A motor's encoder disc, of glass, 42 mm across with a 12 mm bore and 1 mm thick, must turn with the rear shaft end at up to 4500 rpm, its underside 20.1 mm behind the rear face of the bearing's inner ring (20 mm bore, 28.6 mm across), which is the datum. The shaft stub is 9.98 mm thick and 8 mm long, with an M4 thread in its end and a 3 mm wide key from 0.5 to 6.5 mm whose top is 6.2 mm off the axis; round it stand a fixed lip of 25 mm bore up to 5.5 mm, then a 28 mm bore up to 8.5 mm, and a fixed lamp tower ends 1.1 mm below the disc. A 9 x 2.5 mm turn-counting magnet must face rearward at 21.1 mm, and the disc needs 0.1 mm of sideways shift for centring before it is glued; 30,000 sets yearly.

Everything is round but the keyway, so the hub is turned from 6061 bar and the keyway milled from the nose. Aluminium also leaves the magnet's field alone.

The 24 mm nose sits on the bearing's inner ring and clears the lip by 0.5 mm. The bore is 8.5 mm deep over an 8 mm stub, so the M4 screw pulls the nose onto the ring and not the hub onto the stub's end. The screw seats 12 mm up, on 3.5 mm of metal.

A 27 mm collar runs 0.3 mm above the lip's face. It covers the gap, and if the shaft is pushed forward it touches before the disc can cross its 1.1 mm to the lamp tower.

The disc lies on an 18 mm seat round an 11.8 mm pilot, which gives the 0.1 mm shift each way. The magnet drops into a 9.05 mm recess, flush with the end, 2.6 mm above the screw's head.

CAD program (CadQuery, mm):

```python
"""Encoder hub. Origin on its nose, which clamps the rear bearing's inner ring."""

import cadquery as cq

LENGTH = 172
COVER_H = 42.5
Z_COVER = LENGTH - COVER_H
LEAD_IN = 0.5
REAR_BEARING = (20, 47, 14, 4.3, 7.94)
Z_REAR_BEARING = 110
STUB_D = 10
Z_STUB_END = 132
HUB_KEY_W = 3
HUB_KEY_L = 6
DISC_BORE = 12
DISC_PLAY = 0.2
DISC_T = 1
DISC_AT = 14.6
COUNTER_MAGNET_D, COUNTER_MAGNET_T, COUNTER_MAGNET_PLAY = 9, 2.5, 0.05
HUB_NOSE_D, HUB_COLLAR_D, HUB_COLLAR_T, HUB_D, HUB_STOP_GAP, HUB_SCREW_AT, HUB_COUNTERBORE = 24, 27, 2, 18, 0.3, 6.5, 8
M4_CLEAR = 4.5


def turned(points):
    """A half section (radius, z) to revolve about Z."""
    return cq.Workplane("XZ").polyline(points).close()


def bore_outline(mouth, way, *steps, lead=(LEAD_IN, LEAD_IN)):
    """(radius, z) of a stepped bore, from its chamfered mouth inward; steps are (diameter, z of its floor)."""
    points = [(steps[0][0] / 2 + lead[0], mouth)]
    z = mouth + way * lead[1]
    for d, floor in steps:
        points += [(d / 2, z), (d / 2, floor)]
        z = floor
    return points


def room(outline):
    """The half section between an outline and the axis."""
    return turned([(0, outline[0][1]), *outline, (0, outline[-1][1])])


Z_HUB = Z_REAR_BEARING + REAR_BEARING[2]
HUB_FACE = Z_COVER - Z_HUB  # the fixed lip's face, seen from the hub's nose
HUB_BORE = bore_outline(0, 1, (STUB_D, Z_STUB_END - Z_HUB + 0.5))
HUB_L = HUB_FACE + DISC_AT + DISC_T
HUB_SLOT, HUB_SLOT_W, HUB_SLOT_DEPTH = (2.8, 7.9), HUB_KEY_W + 0.05, HUB_KEY_L + 1


def hub_outline():
    """(radius, z) from the nose to the disc's pilot. The collar clears the fixed lip by more than the bearing's end play, and meets it before the disc can touch the lamp's tower."""
    collar, seat, pilot = HUB_FACE + HUB_STOP_GAP, HUB_FACE + DISC_AT, (DISC_BORE - DISC_PLAY) / 2
    return [(HUB_NOSE_D / 2 - 0.3, 0), (HUB_NOSE_D / 2, 0.3), (HUB_NOSE_D / 2, collar), (HUB_COLLAR_D / 2, collar), (HUB_COLLAR_D / 2, collar + HUB_COLLAR_T),
            (HUB_D / 2, collar + HUB_COLLAR_T), (HUB_D / 2, seat), (pilot, seat), (pilot, HUB_L - 0.3), (pilot - 0.3, HUB_L)]


hub = room(hub_outline()).revolve(360, (0, 0, 0), (0, 1, 0))
hub = hub.cut(room(HUB_BORE).revolve(360, (0, 0, 0), (0, 1, 0)))

# the keyway is milled from the nose, and is round at its back
keyway = (
    cq.Workplane("XY")
    .center(0, sum(HUB_SLOT) / 2)
    .slot2D(HUB_SLOT[1] - HUB_SLOT[0], HUB_SLOT_W, 90)
    .extrude(HUB_SLOT_DEPTH)
)
hub = hub.cut(keyway)

hub = (
    hub.faces(">Z").workplane(origin=(0, 0, HUB_L))
    .cboreHole(M4_CLEAR, HUB_COUNTERBORE, HUB_L - HUB_FACE - HUB_SCREW_AT)
    .faces(">Z").workplane(origin=(0, 0, HUB_L))
    .hole(COUNTER_MAGNET_D + COUNTER_MAGNET_PLAY, COUNTER_MAGNET_T)
)

result = hub
```
